The motor's speed controller rides on top of the arm, and this is the lower half of its housing. Datum: the arm tube's axis, at the controller's middle; x points to the motor.

- Tube: 40 mm, with a 20 mm wire hole in its top at x = −44. The loom rises there through a grommet that needs a 24 mm hole in a 2.5 mm wall.
- Board: 114 × 40 mm, widening to 54 mm over its middle 95 mm. Its underside lies at height 38, on four 2.9 mm tapping screws at x = −41 and 42, y = ±22.5.
- Lid: about 126 × 62 mm, its sealing face at height 42 on a gasket squeezed to 0.85 mm. Four M4 screws at (±54, ±25.5) come up from straps under the tube.
- Motor leads leave through a seal 24 mm wide and 3 mm thick, standing on the gasket at x = 69.5.

The board carries 52 V and up to 88 A. Spray and rinsing outside; 80,000 a year.

With 88 A inside, the plastic must not feed a fire, and long screws squeeze it, so I mould it in flame-retardant glass-filled nylon.

It is an open box on top and an open skirt below, pulled straight both ways. The floor clears the tube by 2 mm. The skirt's end walls are cut to the tube's 40 mm circle, so the tray sits astride it and cannot rock. The skirt stops 0.5 mm above the axis; the straps can then pull up tight before anything else meets.

The rim lies at 41.15 mm, which leaves the gasket its 0.85 mm. At the motor end it runs out in a tongue to x = 71, so that the lead seal has a floor under it. The lid's screws pass through full-height posts in the corners, which lead the lid's pressure down into the floor and the sides. Their feet stop short of the straps, so it is the 2.5 mm end walls that pass the clamping load on to the tube. Four more posts carry the board. Ribs stiffen the long sides.

The part in FreeCAD (millimetres):

```python
"""Controller tray."""

import math

import FreeCAD as App
import Part
from FreeCAD import Vector

CLEAR = {3: 3.4, 4: 4.5, 5: 5.5, 6: 6.6, 8: 8.4, 16: 16.5}
FLOOR_R = 1.2  # where a moulded wall meets its floor
TUBE_D = 40
MOUNT_GAP = 0.5
ESC_SIZE = (126, 62)
ESC_HOOD_W = 32
ESC_FLOOR = 22
ESC_RIM = 42
ESC_SCREWS = [(x, y) for x in (-54, 54) for y in (-25.5, 25.5)]
ESC_BOARD_Z = 38
ESC_BOARD_SCREWS = [(x, y) for x in (-41, 42) for y in (-22.5, 22.5)]
ESC_GASKET_FITTED = 0.85
PHASE_SEAL_X = 69.5
ESC_INLET_X, ESC_INLET_D = -44, 20
SEAL_T = 3  # rubber cable seals; a knife cut to the bore lets them over the loom, which is blocked inside with sealant


def tan(angle):
    return math.tan(math.radians(angle))


def rect(w, h, x=0, y=0):
    return [(x - w / 2, y - h / 2), (x + w / 2, y - h / 2), (x + w / 2, y + h / 2), (x - w / 2, y + h / 2)]


def outline(corners, r, z, inset=0):
    """A closed wire at z through counter-clockwise corners (x, y) or (x, y, radius), moved inward by inset."""
    spots = [Vector(c[0], c[1], z) for c in corners]
    turns = []
    for k, spot in enumerate(spots):
        come = (spot - spots[k - 1]).normalize()
        go = (spots[(k + 1) % len(spots)] - spot).normalize()
        bend = math.atan2(come.cross(go).z, come.dot(go))
        inward = Vector(0, 0, 1).cross(come + go).normalize()
        here = spot + inward * (inset / math.cos(bend / 2))
        radius = corners[k][2] if len(corners[k]) > 2 else r
        if not radius:
            turns.append([here])
            continue
        radius = max(radius - math.copysign(inset, bend), 0.2)
        reach = radius * math.tan(abs(bend) / 2)
        middle = here + (go - come).normalize() * (radius / math.cos(bend / 2) - radius)
        turns.append([here - come * reach, middle, here + go * reach])
    edges = []
    for turn, following in zip(turns, turns[1:] + turns[:1]):
        if len(turn) > 1:
            edges.append(Part.Arc(*turn).toShape())
        edges.append(Part.LineSegment(turn[-1], following[0]).toShape())
    return Part.Wire(edges)


def tapered(corners, r, z0, z1, draft=1, inset=0):
    """The outline drawn from z0 to z1, narrowing by the draft."""
    foot = outline(corners, r, z0, inset)
    top = outline(corners, r, z1, inset + abs(z1 - z0) * tan(draft))
    return Part.makeLoft([foot, top], True, True)


def round_pocket(corners, r, mouth, floor, draft=1, inset=0):
    """A pocket with a fillet round its floor."""
    room = tapered(corners, r, mouth, floor, draft, inset)
    return room.makeFillet(FLOOR_R, [e for e in room.Edges if abs(e.CenterOfMass.z - floor) < 0.1])


def boss(d, z0, z1, spots, draft=1):
    height = abs(z1 - z0)
    return [
        Part.makeCone(d / 2, d / 2 - height * tan(draft), height, Vector(x, y, z0), Vector(0, 0, math.copysign(1, z1 - z0)))
        for x, y in spots
    ]


def hole(d, z0, z1, spots, draft):
    """A hole that is d across at z0 and opens by the draft toward z1."""
    return boss(d, z0, z1, spots, -draft)


def tray_plan():
    (x, y), end, hood = (v / 2 for v in ESC_SIZE), PHASE_SEAL_X + SEAL_T / 2, ESC_HOOD_W / 2
    half = [(-x, -y), (x, -y), (x, -hood, 1), (end, -hood, 4)]
    return half + [(u, -v, *r) for u, v, *r in reversed(half)]


def make_controller_tray():
    plan, wall, rim = tray_plan(), 2.5, ESC_RIM - ESC_GASKET_FITTED
    tray = tapered(plan, 7, ESC_FLOOR, rim)
    tray = tray.fuse(tapered(rect(*ESC_SIZE), 7, ESC_FLOOR, MOUNT_GAP)).removeSplitter()
    tray = tray.cut(round_pocket(plan, 7, rim, ESC_FLOOR + wall, 0.5, wall))
    tray = tray.cut(round_pocket(rect(*ESC_SIZE), 7, MOUNT_GAP, ESC_FLOOR, 0.5, wall))

    # side ribs
    for z in (ESC_RIM - 3, 12):
        ribs = [
            tapered(rect(2.4, 4, 8 * i, y), 0, ESC_FLOOR, z)
            for i in range(-5, 6)
            for y in (-ESC_SIZE[1] / 2, ESC_SIZE[1] / 2)
        ]
        tray = tray.fuse(ribs).removeSplitter()

    for z in (rim, MOUNT_GAP):
        tray = tray.fuse(boss(9, ESC_FLOOR, z, ESC_SCREWS, 0.5)).removeSplitter()
    for z in (rim, MOUNT_GAP):
        tray = tray.cut(hole(CLEAR[4], ESC_FLOOR, z, ESC_SCREWS, 0.5))
    tray = tray.fuse(boss(7, ESC_FLOOR + 1, ESC_BOARD_Z, ESC_BOARD_SCREWS, 0.5)).removeSplitter()
    tray = tray.cut(hole(2.2, ESC_FLOOR + wall, ESC_BOARD_Z, ESC_BOARD_SCREWS, 0.5))
    tray = tray.cut(hole(ESC_INLET_D + 4, ESC_FLOOR, ESC_FLOOR + wall, [(ESC_INLET_X, 0)], 3))
    tray = tray.cut(Part.makeCylinder(TUBE_D / 2, 140, Vector(-70, 0, 0), Vector(1, 0, 0)))
    return tray.removeSplitter()


result = make_controller_tray()
Part.show(result)
```
